A status light shines from each end of a robot's roof, and its window needs a lens.

- The window is a round-ended slot, 164 by 18 mm, through a flat plastic wall 3 mm thick.
- Behind the wall lies a plastic channel. Its lips touch the wall's inner face and leave an opening 14 mm wide.
- An LED tape lies 7 mm behind the lips. People should see an even bar of light, not single points.
- The outside must be flush, and is wiped with disinfectant every day.
- No load but a cleaning hand.
- 400 a year.

With the tape only 7 mm away, a clear lens would show every LED. Opal acrylic spreads the light inside the sheet itself and needs no separate diffuser.

The lens is 3 mm thick, the same as the wall, so it is flush outside when its back rests on the channel's lips. It measures 163.4 by 17.4 mm with round ends. That leaves 0.3 mm all round in the window, and it overlaps each lip by 1.7 mm, where it is glued. No screw or clip casts a shadow, and there is no raised edge to collect dirt. The lips run only along the long sides, so at the round ends the gap opens into the channel. It is filled flush all round with neutral-cure silicone, which keeps dirt out of the gap and disinfectant off the tape.

The wall is flat, so the lens is too, and laser cutting shapes it in one step without any tooling. The cut leaves stress in the edge, where the alcohol in many disinfectants would craze the acrylic. So the cut lenses are annealed at 80 °C for two hours and cooled slowly before they are glued in.

CAD program (OpenSCAD, mm):

```openscad
// Roof lens.

$fn = 96;

GAP = 0.3;
LIGHT_W = 18; // width of the window
FORMED_T = 3;
ROOF_LIGHT_L = 164;

// A slot along x, centred on the origin; width is its overall length.
module slot(width, height) {
    hull()
        for (side = [-1, 1])
            translate([side * (width - height) / 2, 0])
                circle(d = height);
}

module lens() {
    linear_extrude(height = FORMED_T)
        slot(ROOF_LIGHT_L - 2 * GAP, LIGHT_W - 2 * GAP);
}

lens();
```
